- Holds two linear ball bushes in line on a 25 mm guide rod, and carries one side of a gripper's sliding jaw.
- Bushes: body 40 mm across and 51 mm long behind a flange 62 mm across, with four M5 screws on a 51 mm circle. Each is rated at 980 N.
- One bush sits at the outer end. The other comes through the jaw's 15 mm plate from the far side, so 36 mm of its body enters, and its longer screws hold plate and housing together.
- The jaw's grip tilts the housing with 121 N m.
- Room: 70 mm round the rod's axis, 220 mm behind the jaw plate.
- Weight counts, as the robot carries it.
- 1,600 a year.

The bushes' rating sets the length: 121 N m / 980 N means their centres must be at least 123 mm apart. A housing 180 mm long puts them 152 mm apart, and each carries 795 N.

I make it from 6061-T6 tube for low weight. Each end is bored to 40 mm, 53 mm deep, so a full bush body fits with 2 mm to spare. Both ends are alike, so the housing cannot be fitted the wrong way round. Small chamfers lead the bushes in. Between the seats the bore is 35 mm and clears the rod by 5 mm.

The outside is 65 mm, slightly more than the bush flanges. That gives the M5 threads on the 51 mm circle 3 mm of metal inside and 4.5 mm outside. They are 15 mm deep, three diameters, because the metal is soft. The aluminium is left bare.

CAD program (FreeCAD, mm):

```python
"""Bush housing."""

import math
import FreeCAD as App
import Part
from FreeCAD import Vector

PITCH = {3: 0.5, 4: 0.7, 5: 0.8, 6: 1, 8: 1.25, 10: 1.5, 12: 1.75, 16: 2, 20: 2.5, 24: 3}
LEAD_IN = 0.8


def ring(across, count, first=0):
    """Points evenly spaced on a circle."""
    turns = [math.radians(first + 360 * k / count) for k in range(count)]
    return [(across / 2 * math.cos(t), across / 2 * math.sin(t)) for t in turns]


def tapped(place, spots, size, thread):
    """Cutters for tapped holes that go down along -z of the place."""
    pitch = PITCH[size]
    d, deep = size - pitch, thread + 3 * pitch
    drill = turned([(0, -deep - 0.3 * d), (d / 2, -deep), (d / 2, -thread), (size / 2, -thread), (size / 2, 1), (0, 1)])
    return [drill.transformed((place * App.Placement(Vector(x, y, 0), App.Rotation())).toMatrix()) for x, y in spots]


def turned(outline):
    """Revolves (radius, height) points about the z axis."""
    points = [Vector(r, 0, z) for r, z in outline]
    face = Part.Face(Part.makePolygon(points + points[:1]))
    return face.revolve(Vector(0, 0, 0), Vector(0, 0, 1), 360)


BUSH_D, BUSH_L = 40, 59  # LMF25UU
BUSH_HOLES = ring(51, 4, 45)
HOUSING_D, HOUSING_BORE, HOUSING_L = 65, 35, 180
HOUSING_SEAT = [(BUSH_D / 2 + LEAD_IN, 0), (BUSH_D / 2, LEAD_IN), (BUSH_D / 2, BUSH_L - 6)]
HOUSING_ENDS = [
    App.Placement(Vector(0, 0, 0), App.Rotation(Vector(1, 0, 0), 180)),
    App.Placement(Vector(0, 0, HOUSING_L), App.Rotation()),
]
HOUSING_CUTS = [cutter for end in HOUSING_ENDS for cutter in tapped(end, BUSH_HOLES, 5, 15)]

half = [(HOUSING_D / 2, 0), *HOUSING_SEAT, (HOUSING_BORE / 2, HOUSING_SEAT[-1][1])]
part = turned([*half[::-1], *[(r, HOUSING_L - z) for r, z in half]])

result = part.cut(HOUSING_CUTS)
Part.show(result)
```
